- Closes the drain at the lowest point of a 20 litre pesticide tank; opened by gloved hand to empty and rinse it.
- Neck: points down, 42 mm outside, 21 mm long below the tank's floor. It has a right-handed outside thread of 6 mm pitch, with a ridge 2.5 mm high, 1.6 mm wide at its crest, with flanks that lean 25°. Its two turns run from 15.2 mm to 3.2 mm above the neck's end.
- A flat rubber seal, 48.3 mm outside and 1.5 mm thick, must stay in the cap. It is pressed to 1.2 mm.
- The neck ends 29 mm above the ground; stay within 10 mm below it, to clear stubble.
- Liquid head about 500 mm; hand torque about 2 N m.
- 4,000 a year.

An inside thread normally needs a mould with an unscrewing core. For 4,000 caps a year I mould a plain cup in polypropylene, which withstands the usual sprays, and cut the thread on a lathe.

The skirt is 19.2 mm deep. It covers 18 mm of the neck and stops 3 mm short of the tank's floor. With a 2.5 mm end wall the closed cap stands only 3.7 mm below the neck.

The bore is 43 mm, 0.5 mm of play a side, so the threads still overlap by 2 mm. The outside is 53 mm at the closed end, which leaves 2.5 mm of wall behind the groove.

Between thread and end wall the lathe cuts a recess 48.2 mm across and 9 mm long. The thread runs out into it, and the seal sits there, caught behind the 43 mm opening. Eight ribs outside, about 1 mm proud, give a wet glove its grip.

CAD program (build123d, mm):

```python
"""Drain cap, drawn upside down: the closed end is at the top here, and at the bottom on the tank."""

import math
from build123d import *

WALL, THICK_WALL, DRAFT = 2, 2.5, 1
SEAL_GAP = 1.2
DRAIN = (-62, 42)
NECK_PITCH = 6
NECK_RIDGE = 2.5
RIDGE_START = 15.2
NECK_GRIP = 18
CAP_PLAY = 0.5
THREAD_FLANK = 25
GROOVE_FLOOR = 2.2
CAP_RELIEF = (0.3, 9.3)
DRAIN_CAP = (53, NECK_GRIP + SEAL_GAP)
CUT = Mode.SUBTRACT


def lean(depth, draft=DRAFT):
    return abs(depth) * math.tan(math.radians(draft))


def outline(corners, at=Plane.XY, inset=0):
    """A sketch of lines and corner arcs, moved inward by inset."""
    points, path = [Vector(c[0], c[1]) for c in corners], []
    for k, corner in enumerate(corners):
        a, b = (points[k] - points[k - 1]).normalized(), (points[(k + 1) % len(points)] - points[k]).normalized()
        turn = math.atan2(a.cross(b).Z, a.dot(b))
        tip = points[k] + Vector(-a.Y - b.Y, a.X + b.X) * (inset / (1 + a.dot(b)))
        if len(corner) > 2 and corner[2]:
            r = max(corner[2] - inset * math.copysign(1, turn), 0.4)
            run = r * math.tan(abs(turn) / 2)
            path.append([tip - a * run, tip + (b - a).normalized() * (r / math.cos(turn / 2) - r), tip + b * run])
        else:
            path.append([tip])
    edges = []
    for here, following in zip(path, path[1:] + path[:1]):
        edges += [Edge.make_three_point_arc(*here)] if len(here) > 1 else []
        edges.append(Edge.make_line(here[-1], following[0]))
    return at * Face(Wire(edges))


def half_section(profile):
    return outline(profile, Plane.XZ)


def pegs(spots, d, root, tip, draft=0.6, at=Plane.XY):
    """Drafted bosses, or the pins that core them: d across at the tip."""
    way = at.z_dir * math.copysign(1, tip - root)
    return [Solid.make_cone(d / 2 + lean(tip - root, draft), d / 2, abs(tip - root), Plane(at.from_local_coords((x, y, root)), z_dir=way)) for x, y in spots]


def rods(spots, d, z0, z1, at=Plane.XY):
    return [Solid.make_cylinder(d / 2, abs(z1 - z0), Plane(at.from_local_coords((x, y, min(z0, z1))), z_dir=at.z_dir)) for x, y in spots]


def holes(spots, d, z0, z1, at=Plane.XY):
    add(rods(spots, d, z0, z1, at), mode=CUT)


CENTRE = [(0, 0)]


def thread_form(root, crest, z, width, turns, crown=0):
    """The ridge or the groove of a right-handed thread, rising from z."""
    foot, land = root - 0.5, width / 2
    half, tip = land + lean(crest - crown - foot, THREAD_FLANK), [(crest, z)] if crown else []
    path = Edge.make_helix(NECK_PITCH, NECK_PITCH * turns, root, (0, 0, z))
    return Solid.sweep(half_section([(foot, z - half), (crest - crown, z - land), *tip, (crest - crown, z + land), (foot, z + half)]), path, is_frenet=True)


def cap_moulding(size, neck, hole=0, grips=8):
    """The sealing face lies on z = 0, the skirts hang from it."""
    (d, deep), mouth = size, -NECK_GRIP - SEAL_GAP
    with BuildPart() as cap:
        add(pegs(CENTRE, d, -deep, THICK_WALL, DRAFT))
        fillet(cap.edges().group_by(Axis.Z)[-1], 2)
        with PolarLocations(d / 2 - 0.6, grips, 180 / grips):
            add(pegs(CENTRE, 3.2, -deep, -0.5, DRAFT))
        if deep > 1 - mouth:
            add(pegs(CENTRE, d - 2 * THICK_WALL, -deep, 0, DRAFT), mode=CUT)
            add(pegs(CENTRE, neck + 2 * (NECK_RIDGE + CAP_PLAY + WALL), 0, mouth, DRAFT))
        add(pegs(CENTRE, neck, mouth, 0), mode=CUT)
        if hole:
            Hole(hole / 2)
    return cap.part


def seal_recess(neck):
    return neck + 2 * (NECK_RIDGE + CAP_PLAY) + 0.2


def drain_moulding():
    return cap_moulding(DRAIN_CAP, DRAIN[1])


moulding = drain_moulding()
neck = DRAIN[1]

bore = neck / 2 + CAP_PLAY
turn = thread_form(bore, bore + NECK_RIDGE, CAP_PLAY - SEAL_GAP - RIDGE_START, GROOVE_FLOOR, 1)
with BuildPart() as cap:
    add(moulding)
    holes(CENTRE, 2 * bore, -NECK_GRIP - SEAL_GAP, 0)
    holes(CENTRE, seal_recess(neck), -CAP_RELIEF[0], -CAP_RELIEF[1])
    for k in range(-1, 2):
        add(Pos(0, 0, k * NECK_PITCH) * turn, mode=CUT)

result = cap.part
```
